Where a robot's forearm turns in the mouth of its elbow cover, a ball round the elbow axis hides the joint; this is one of its two halves, split along the plane of elbow axis and forearm. It fixes to a 98 mm disc, 6 mm thick, whose near face is 18 mm from the elbow axis, with M3 threads 41 mm from the split and 12 mm to each side; beyond the disc, and welded to it, leave a 60 mm tube, 14 mm to one side of the forearm's middle line, and two 28 mm tubes, 29 mm to the other side and 18 mm either side of the split. A loose ring of 57.2 mm inside radius slides on the ball, turns on two 6 mm pins on the elbow axis and catches the ball's rim 11 mm behind it; only visitors' hands load the ball, indoors, and four halves a year are needed.

Four a year would never pay for a mould, and a sphere with bosses inside is awkward to machine, so it is printed in PA12 powder and painted. The outside radius is 56.5 mm, which leaves the ring 0.7 mm to slide. A 2 mm wall is enough for a cover that carries no drive load.

Two 9 mm bosses stand on the disc. Each has a 6 mm floor under its screw head, and the heads sink into 6.2 mm bores, out of reach.

The opening follows the three tubes with 0.5 mm of play. Its outer edge would be sharp where the sphere is cut at a slant, so it has a 1.6 mm chamfer. The screw bores cut the sphere at a slant too, and plain outer lips would be sharp, at 36 degrees, where hands reach; a 0.5 mm chamfer blunts them to a flat at least 0.3 mm wide. The weld round the 28 mm tube needs room as well: where that tube comes within 0.9 mm of the disc's rim, a plain opening would leave the ball only 0.5 to 0.8 mm from it, and a 1.5 mm weld would keep the half from seating. So the opening has a 45 degree bevel round that tube on the disc's side, starting 2 mm from the tube at the disc's face, which still leaves 0.9 mm of wall. The forearm's designer is asked to keep this weld to 1.5 mm and to have it filed flush with the disc's rim, where the ball has only 0.2 mm of play. Each half stops 0.2 mm short of the split, so paint cannot hold the two apart. The pin holes, 6.4 mm, lie on the split, half in each piece.

CAD program (build123d, mm):

```python
"""Elbow ball b."""

from build123d import *

CLEAR = {2: 2.4, 3: 3.4, 4: 4.5, 5: 5.5, 6: 6.6, 8: 9}  # ISO 273 clearance holes
COVER_T = 2
END_PLATE_T = 6
BONE_D = 60
BONE_OUT = 14
STRUT_D = 28
STRUT_OUT = -29
STRUT_APART = 18
ELBOW_BALL_R, ELBOW_DISC_D, ELBOW_DISC_BACK, BALL_SKIRT, BALL_SCREW = 56.5, 98, 18, 11, (12, 41)
BALL_LIP = 1.6  # the chamfer that blunts the ball's edge round the tubes
BORE_LIP = 0.5  # the chamfer that blunts the lips of the screw bores
WELD_ROOM = 2  # from the 28 mm tube to the ball, at the disc's face
BALL_SEAT = 6  # the ball's bosses, under its screws
SHROUD_PIN = 6
UP, DOWN = (Align.CENTER, Align.CENTER, Align.MIN), (Align.CENTER, Align.CENTER, Align.MAX)
X, Y, Z = Vector(1, 0, 0), Vector(0, 1, 0), Vector(0, 0, 1)


def frame(origin, z=Z, x=None):
    return Plane(origin, x_dir=x, z_dir=z).location


def drill(d, depth, places):
    """Holes that run down the z of each place."""
    with Locations(*places):
        Cylinder(d / 2, depth, align=DOWN, mode=Mode.SUBTRACT)


def rod(d, z0, z1, at=((0, 0),), mode=Mode.ADD):
    with Locations(*[Vector(p) + Z * z0 for p in at]):
        Cylinder(d / 2, z1 - z0, align=UP, mode=mode)


def block(x, y, z, mode=Mode.ADD):
    """A box between two x, two y and two z."""
    with Locations((min(x), min(y), min(z))):
        Box(abs(x[1] - x[0]), abs(y[1] - y[0]), abs(z[1] - z[0]), align=Align.MIN, mode=mode)


def make_elbow_ball_a():
    """The other half, which the last line mirrors into this one. About the elbow axis; z runs along the forearm, x away from the split,
    y toward the 60 mm tube's side. In the mirrored half that tube lies at -y."""
    face, r, screws = ELBOW_DISC_BACK + END_PLATE_T, ELBOW_BALL_R + 1, [(BALL_SCREW[1], k * BALL_SCREW[0]) for k in (-1, 1)]
    with BuildPart() as ball:
        Sphere(ELBOW_BALL_R, rotation=(0, 0, 180))
        block((0.2, r), (-r, r), (-BALL_SKIRT, r), Mode.INTERSECT)
        with BuildPart(mode=Mode.SUBTRACT):
            Sphere(ELBOW_BALL_R - COVER_T, rotation=(0, 0, 180))
            rod(9, face, r, screws, Mode.SUBTRACT)
        rod(ELBOW_DISC_D + 0.4, ELBOW_DISC_BACK, face, mode=Mode.SUBTRACT)
        with BuildSketch(Plane.XY.offset(face)):  # round the three tubes
            with Locations((0, BONE_OUT)):
                Circle(BONE_D / 2 + 0.5)
            with Locations((0, STRUT_OUT)):
                SlotCenterToCenter(2 * STRUT_APART, STRUT_D + 1)
                Rectangle(2 * STRUT_APART, BONE_OUT - STRUT_OUT, align=(Align.CENTER, Align.MIN))
        extrude(amount=r, mode=Mode.SUBTRACT)
        chamfer([edge for edge in ball.edges() if (edge @ 0.5).length > ELBOW_BALL_R - 0.1 and (edge @ 0.5).Z > face], BALL_LIP)
        with Locations((STRUT_APART, STRUT_OUT, face)):  # a bevel over the weld round the 28 mm tube
            Cone(STRUT_D / 2 + WELD_ROOM, STRUT_D / 2, WELD_ROOM, align=UP, mode=Mode.SUBTRACT)
        rod(CLEAR[3], face, r, screws, Mode.SUBTRACT)
        rod(6.2, face + BALL_SEAT, r, screws, Mode.SUBTRACT)
        chamfer([edge for edge in ball.edges() if (edge @ 0.5).length > ELBOW_BALL_R - 0.1 and any((edge @ 0.5 - Vector(p)).cross(Z).length < 3.2 for p in screws)], BORE_LIP)
        drill(SHROUD_PIN + 0.4, 2 * r, [frame(Y * r, Y, X)])
    return ball.part


part = make_elbow_ball_a()

result = mirror(part, Plane.XZ)
```
